Design the shaft of a 750 W servo motor. Mounting face z = 0, rearward positive.

- Output end to z = -35: 19 h6, key 6 x 6 x 25 centred at -19.5, M6 thread 20 mm deep.
- Lip seal for 20 mm, z = -2.5 to 2.5.
- Front bearing, bore 20, z = 5.5 to 19.5, held both ways on the shaft. It is pushed on from the output end.
- Rear bearing, bore 15, z = 87.8 to 98.8.
- Rotor core, bore 22, z = 32 to 77, with a tab 3.8 mm wide reaching in to radius 10.1, in line with the key. A 3.5 mm balance ring presses on at each end. Each has a recess 31 mm wide and 0.5 mm deep in its front face; the front ring's goes over the end of the shaft's collar.
- Encoder, bore 8 H7, z = 107.8 to 133.3. Its index screw at 130.3 also lines up with the key.
- 392 N across at the key's middle, 147 N along, 7.16 N m peak, up to 4500 rpm.
- 30,000 a year.

Everything slides on from one end or the other, so diameters fall both ways from a 26 mm collar: 20, 19.9 and 19 mm toward the output; 22, 19.5, 15, 12 and 8 mm toward the encoder. C45 is turned from both ends, hardened where the seal runs, and ground. Grinding needs 60° centres, since a 60° point doesn't seat in a 90° countersink. So the encoder end has a 60° centre hole 3.35 mm wide with a 1.6 mm pilot, and the M6 thread a 60° countersink 9.6 mm wide. The thread begins behind that countersink, 3.1 mm in, and ends 20 mm from the end face.

The seal's track is 19.9 mm, +0/-0.03, so the front bearing, with a bore of at least 19.99 mm, passes without touching it. A 20 mm seal wants a shaft to h11, 19.87 to 20 mm: a track of 19.8 mm would be at least 0.07 mm too thin, and the lip would press on it too lightly. The collar stops that bearing on one side and a circlip on the other. At the circlip's 19 mm groove the side load bends the shaft with 392 x 25 = 9.8 N m, only 15 MPa before the notch is counted.

The core seat is 22.03 mm, for a press fit, with a 4 mm keyway for the tab. The output keyway, the core keyway and a flat for the encoder screw all lie on one side. One milling set-up cuts them, so their angles agree. The flat is 6 mm long, at the very end.

The part in build123d (millimetres):

```python
"""Shaft. Its z is the distance from the mounting face."""

import math
from build123d import *

LEAD = 0.5  # lead-in chamfers
PLATE_THICK = 8
STEP_THICK = 2.5
SEAL_D = 20
FRONT_BEARING, FRONT_BEARING_AT = (20, 47, 14), 5.5  # 6204
FRONT_JOURNAL_END = FRONT_BEARING_AT + FRONT_BEARING[2]
HOUSING_AT, HOUSING_LENGTH = PLATE_THICK + STEP_THICK, 87.5
SHIELD_AT, SHIELD_THICK, SHIELD_WEB = HOUSING_AT + HOUSING_LENGTH, 5.5, 3
REAR_BEARING = (15, 35, 11)  # 6202
WAVE_HIGH = 1.7
WAVE_SEAT = SHIELD_THICK - SHIELD_WEB
REAR_BEARING_AT = SHIELD_AT + WAVE_SEAT - WAVE_HIGH - REAR_BEARING[2]
SHEET = 0.5
SHEETS = 90
STACK_AT, STACK = 32, SHEET * SHEETS
CORE_BORE = 22
CORE_PRESS = 0.03
CORE_KEYWAY = 4
CORE_KEYWAY_FLOOR = 9.85
BALANCE_THICK = 3.5
BALANCE_RECESS = 0.5
SHAFT_D, SHAFT_OUT, SHAFT_STEP_AT, SEAL_LEAD = 19, 35, -4.5, 1.5
KEY_WIDTH, KEY_LENGTH, KEYWAY_DEPTH, KEY_AT = 6, 25, 3.5, -19.5
KEYWAY_WIDTH = KEY_WIDTH - 0.02  # P9
END_THREAD, END_THREAD_DEPTH, END_CENTRE_D = 6, 20, 9.6
BEARING_PRESS = 0.01  # k5
TRACK_D, TRACK_END = SEAL_D - 0.1, 2.2  # +0/-0.03, within the seal's h11; the track lies under the bearing seat, so that the bearing passes without touching it
SHAFT_GROOVE_D = 19
SHAFT_GROOVE_WIDTH = 1.3
COLLAR_D, REAR_COLLAR_D, NECK_D = 26, 19.5, 12
STUB_D, STUB_AT, STUB_LENGTH, STUB_PLAY = 8, 106, 27, 0.01  # g6
FLAT_HEIGHT, FLAT_LENGTH = 3.5, 6  # the encoder's index screw bears on the flat
CENTRE_D, PILOT_D, PILOT_DEPTH = 3.35, 1.6, 3  # the centre hole in the encoder's end
TAP_DRILL = {2.5: 2.05, 3: 2.5, 4: 3.3, 6: 5}
PITCH = {2: 0.4, 2.5: 0.45, 3: 0.5, 4: 0.7, 6: 1}


def outline(corners, plane=Plane.XY):
    """A sketch through corners (x, y), or (x, y, radius) where they are rounded."""
    points, turns = [Vector(c[0], c[1]) for c in corners], []
    for k, corner in enumerate(corners):
        here = points[k]
        back, on = (points[k - 1] - here).normalized(), (points[(k + 1) % len(points)] - here).normalized()
        radius, half = corner[2] if len(corner) == 3 else 0, math.radians(back.get_angle(on)) / 2
        reach, bulge = radius / math.tan(half), radius / math.sin(half) - radius
        turns.append([here + back * reach, here + (back + on).normalized() * bulge, here + on * reach] if radius else [here])
    with BuildSketch(plane) as flat:
        with BuildLine():
            for turn, following in zip(turns, turns[1:] + turns[:1]):
                if len(turn) == 3:
                    ThreePointArc(*turn)
                Line(turn[-1], following[0])
        make_face()
    return flat.sketch


def profile(*corners):
    """The half section (r, z) of a round shape."""
    return outline(corners, Plane.XZ)


CORE_SEAT = (STACK_AT - BALANCE_THICK + BALANCE_RECESS, STACK_AT + STACK + BALANCE_THICK + 1)
REAR_JOURNAL_END = REAR_BEARING_AT + REAR_BEARING[2] + 1
SHAFT_END = STUB_AT + STUB_LENGTH
FRONT_JOURNAL_D, REAR_JOURNAL_D, CORE_SEAT_D = FRONT_BEARING[0] + BEARING_PRESS, REAR_BEARING[0] + BEARING_PRESS, CORE_BORE + CORE_PRESS


def shaft_front(stock=0):
    """(r, z) from the driving end to the collar; stock lies on the ground diameters."""
    end, track, journal = SHAFT_D / 2 + stock, TRACK_D / 2 + stock, FRONT_JOURNAL_D / 2 + stock
    return [(SHAFT_D / 2 - 1, -SHAFT_OUT), (end, 1 + stock - SHAFT_OUT), (end, SHAFT_STEP_AT), (track, SHAFT_STEP_AT + SEAL_LEAD), (track, TRACK_END), (journal, TRACK_END + LEAD),
            (journal, FRONT_JOURNAL_END), (COLLAR_D / 2 - 0.3, FRONT_JOURNAL_END), (COLLAR_D / 2, FRONT_JOURNAL_END + 0.3)]


def shaft_rear(stock=0):
    """(r, z) from the encoder's end to the collar."""
    stub, journal, seat, lead_in = (STUB_D - STUB_PLAY) / 2, REAR_JOURNAL_D / 2, CORE_SEAT_D / 2, 2 * (LEAD + stock)
    return [(stub - 0.3, SHAFT_END), (stub + stock, SHAFT_END - 0.3 - stock), (stub + stock, STUB_AT), (NECK_D / 2, STUB_AT), (NECK_D / 2, REAR_JOURNAL_END), (journal - LEAD, REAR_JOURNAL_END),
            (journal + stock, REAR_JOURNAL_END - lead_in), (journal + stock, REAR_BEARING_AT), (REAR_COLLAR_D / 2, REAR_BEARING_AT), (REAR_COLLAR_D / 2, CORE_SEAT[1]), (seat - LEAD, CORE_SEAT[1]),
            (seat + stock, CORE_SEAT[1] - lead_in), (seat + stock, CORE_SEAT[0]), (COLLAR_D / 2, CORE_SEAT[0])]


def centre_depth(mouth, hole):
    """How deep a 60 degree centre runs from its mouth to the hole behind it."""
    return (mouth - hole) / 2 / math.tan(math.radians(30))


def tapped(size, mouth, depth, z, way):
    """The half section of a blind thread on the axis that starts at z, with a 60 degree centre at its mouth and its drilled end."""
    drill, drilled = TAP_DRILL[size] / 2, depth + 3 * PITCH[size]
    steps = [(0, 0), (mouth / 2, 0), (size / 2, centre_depth(mouth, size)), (size / 2, depth), (drill, depth), (drill, drilled), (0, drilled + 0.6 * drill)]
    return profile(*[(r, z + way * along) for r, along in steps])


with BuildPart() as shaft:
    revolve(profile((0, -SHAFT_OUT), *shaft_front(), *shaft_rear()[::-1], (0, SHAFT_END)), Axis.Z)
    with BuildSketch(Plane.XY.offset(FRONT_BEARING_AT)):
        Circle(COLLAR_D / 2)
        Circle(SHAFT_GROOVE_D / 2, mode=Mode.SUBTRACT)
    extrude(amount=-SHAFT_GROOVE_WIDTH, mode=Mode.SUBTRACT)
    with BuildSketch(Plane((SHAFT_D / 2 - KEYWAY_DEPTH, 0, KEY_AT), x_dir=(0, 0, 1), z_dir=(1, 0, 0))):
        SlotOverall(KEY_LENGTH, KEYWAY_WIDTH)
    extrude(amount=KEY_WIDTH, mode=Mode.SUBTRACT)
    with BuildSketch(Plane((CORE_KEYWAY_FLOOR, 0, (STACK_AT + CORE_SEAT[1]) / 2), x_dir=(0, 0, 1), z_dir=(1, 0, 0))):
        SlotCenterToCenter(CORE_SEAT[1] - STACK_AT, CORE_KEYWAY)
    extrude(amount=CORE_KEYWAY, mode=Mode.SUBTRACT)
    with Locations((FLAT_HEIGHT, 0, SHAFT_END)):
        Box(STUB_D, STUB_D, FLAT_LENGTH, align=(Align.MIN, Align.CENTER, Align.MAX), mode=Mode.SUBTRACT)
    revolve(tapped(END_THREAD, END_CENTRE_D, END_THREAD_DEPTH, -SHAFT_OUT, 1), Axis.Z, mode=Mode.SUBTRACT)
    revolve(profile((0, SHAFT_END), (CENTRE_D / 2, SHAFT_END), (PILOT_D / 2, SHAFT_END - centre_depth(CENTRE_D, PILOT_D)), (PILOT_D / 2, SHAFT_END - PILOT_DEPTH),
                    (0, SHAFT_END - PILOT_DEPTH - 0.3 * PILOT_D)), Axis.Z, mode=Mode.SUBTRACT)

result = shaft.part
```
